Design the fixed axle that carries one track wheel, overhung from the side of a robot's steel hull; 20 are needed a year. Taking the hull's outer face as zero, the wall runs 6 mm inward and a welded doubler 10 mm outward, with one reamed 20 mm hole through both, and the wheel's two bearings, both of 20 mm bore, fill 35 to 49 mm and 130 to 139 mm, the first with an inner ring 28.6 mm across. A jammed belt can put 3.7 kN across the wheel's middle at 90 mm, in mud and splashed decontaminant, and a fitter can reach both sides of the wall but must be able to take the axle out again.

At the doubler's face the moment is 3.7 kN × 80 mm = 296 N m. On the 20 mm that the hole allows, this is 377 MPa, beyond the yield of S355. I therefore turn the axle from 42CrMo4 and zinc plate it.

A pilot of 19.97 mm centres it in the wall. A 40 mm collar bears on the doubler, and an M16 stud draws it up from inside. Keeping the collar from tipping over its edge takes at least 296 / 0.018 = 16 kN, or 124 MPa in the 13 mm thread undercut. Two flats, 36 mm across, let a spanner hold the axle while the nut is tightened.

Beyond the collar a 26 mm step ends at 35 mm, so that it touches only the bearing's inner ring. The journal is 20.01 mm for a light press. A circlip groove begins at 139 mm, and 3.2 mm of shaft stands behind it.

The part in CadQuery (millimetres):

```python
"""Wheel axle."""

import cadquery as cq

RIGHT, LEFT = -1, 1  # the sign of x; one spanner flat lies on each side
LEAD_IN = 0.5  # chamfer on turned edges
BEARINGS = {"6801": (12, 21, 5), "6001": (12, 28, 8), "6904": (20, 37, 9), "6204": (20, 47, 14), "6812": (60, 78, 10)}
FITTED = {size: (bore + 0.01, outside - (0.02 if outside > 40 else 0.01), wide) for size, (bore, outside, wide) in BEARINGS.items()}  # journals k5 to m5, seats M7 to N7
HULL_HALF = 220
HULL_T = 6
TRACK_Y = 310
TRACK_MID = TRACK_Y - HULL_HALF
WHEEL_W = 110
WHEEL_RECESS = 6
AXLE_D, AXLE_COLLAR, AXLE_STUD, CIRCLIP_T, CIRCLIP_GROOVE = 20, 40, 32, 1.2, 19  # DIN 471
AXLE_THREAD, AXLE_FLATS = 25, (36, 14)  # flats: across, long; a spanner holds the axle by them while its nut is tightened
PAD_T = 10

AXLE_CLIP = TRACK_MID + WHEEL_W / 2 - WHEEL_RECESS


def turned(diameter, start, end):
    """A round step from z = start to z = end."""
    return cq.Workplane("XY", origin=(0, 0, start)).circle(diameter / 2).extrude(end - start)


def stub_axle(pad, collar, shoulder, clip, end, journal=FITTED["6204"][0]):
    """An axle with a pilot in the reamed hole of pad and hull, an M16 stud and spanner flats; its collar is bedded in sealant."""
    across, long = AXLE_FLATS
    thread_end = AXLE_THREAD - AXLE_STUD
    pilot_start = 2.2 - HULL_T
    groove = (
        cq.Workplane("XY", origin=(0, 0, clip))
        .circle(collar / 2)
        .circle(CIRCLIP_GROOVE / 2)
        .extrude(CIRCLIP_T + 0.1)
    )
    flats = (
        cq.Workplane("XY", origin=(0, 0, pad))
        .pushPoints([(s * (across / 2 + collar) / 2, 0) for s in (RIGHT, LEFT)])
        .box(collar - across / 2, collar, long, centered=(True, True, False))
    )
    return (
        turned(16, -AXLE_STUD, thread_end).edges("%CIRCLE").chamfer(LEAD_IN)
        .union(turned(13, thread_end, pilot_start))
        .union(turned(AXLE_D - 0.03, pilot_start, pad).edges("<Z").chamfer(LEAD_IN))
        .union(turned(collar, pad, shoulder - 4).edges("%CIRCLE").chamfer(LEAD_IN))
        .union(turned(26, shoulder - 4, shoulder).edges(">Z").chamfer(LEAD_IN))
        .union(turned(journal, shoulder, end).edges(">Z").chamfer(LEAD_IN))
        .cut(groove)
        .cut(flats)
    )


result = stub_axle(PAD_T, AXLE_COLLAR, TRACK_MID - WHEEL_W / 2, AXLE_CLIP, AXLE_CLIP + 4.5)
```
